Job: hold a rubber pad and eight leads down on the flat side of a motor, so that a 100 N pull on a lead goes into the housing.

- Pad: 24 mm wide, 6 mm along the leads, 17 mm high when free. It should end up 14 mm high.
- Housing: two M3 threads 35 mm apart, centred on the pad. Screws are M3 x 8.
- A plastic cover goes over everything. Inside it there is room for 42 mm across the leads at the foot, 18 mm in height and 6.8 mm along the leads.
- A rubber seal stands against the outer face and needs backing.
- Quantity: 400 a year.

The squeeze must come out the same on every motor, so the clamp is a rigid saddle that stops on the housing. Its opening is 24 x 14 mm: when both feet touch the motor, the pad is down from 17 mm to 14.

Seen along the leads it is one flat outline, so I cut it by laser from 6 mm aluminium plate. That gives the pad support over its full thickness and needs no bending tool. Only the two 3.4 mm screw holes are drilled afterwards, through the feet.

Legs, top and feet are all 2.5 mm thick. The saddle is 41 mm across its feet and 16.5 mm high, which fits under the cover. With 2.5 mm under the head, an M3 x 8 screw still has 5.5 mm in the housing. The flat outer face backs the rubber seal. Tumbling takes the sharp edges off before rubber and leads touch them.

The part in CadQuery (millimetres):

```python
"""Lead clamp. A saddle that takes the pull on the leads into the rear shield and backs the grommet. Origin: on the back face, between its feet."""

import cadquery as cq

CLEARANCE = {3: 3.4, 4: 4.5, 5: 5.5, 6: 6.6}  # ISO 273 medium
OUTLET_SCREW_SPAN = 35
CLAMP_L, CLAMP_T, CLAMP_WALL, CLAMP_ROOM = 41, 6, 2.5, (24, 14)  # the saddle over the leads
OUTLET_SCREWS = (-OUTLET_SCREW_SPAN / 2, OUTLET_SCREW_SPAN / 2)


def clamp_corners():
    inner, outer, top = CLAMP_ROOM[0] / 2, CLAMP_ROOM[0] / 2 + CLAMP_WALL, CLAMP_ROOM[1] + CLAMP_WALL
    half = [(inner, CLAMP_ROOM[1]), (inner, 0), (CLAMP_L / 2, 0), (CLAMP_L / 2, CLAMP_WALL), (outer, CLAMP_WALL), (outer, top)]
    return half + [(-x, y) for x, y in half[::-1]]


clamp = (
    cq.Workplane("XY")
    .polyline(clamp_corners())
    .close()
    .extrude(CLAMP_T)
    .copyWorkplane(cq.Workplane("XZ", origin=(0, 0, CLAMP_T / 2)))
    .pushPoints([(x, 0) for x in OUTLET_SCREWS])
    .hole(CLEARANCE[3])
)

result = clamp
```
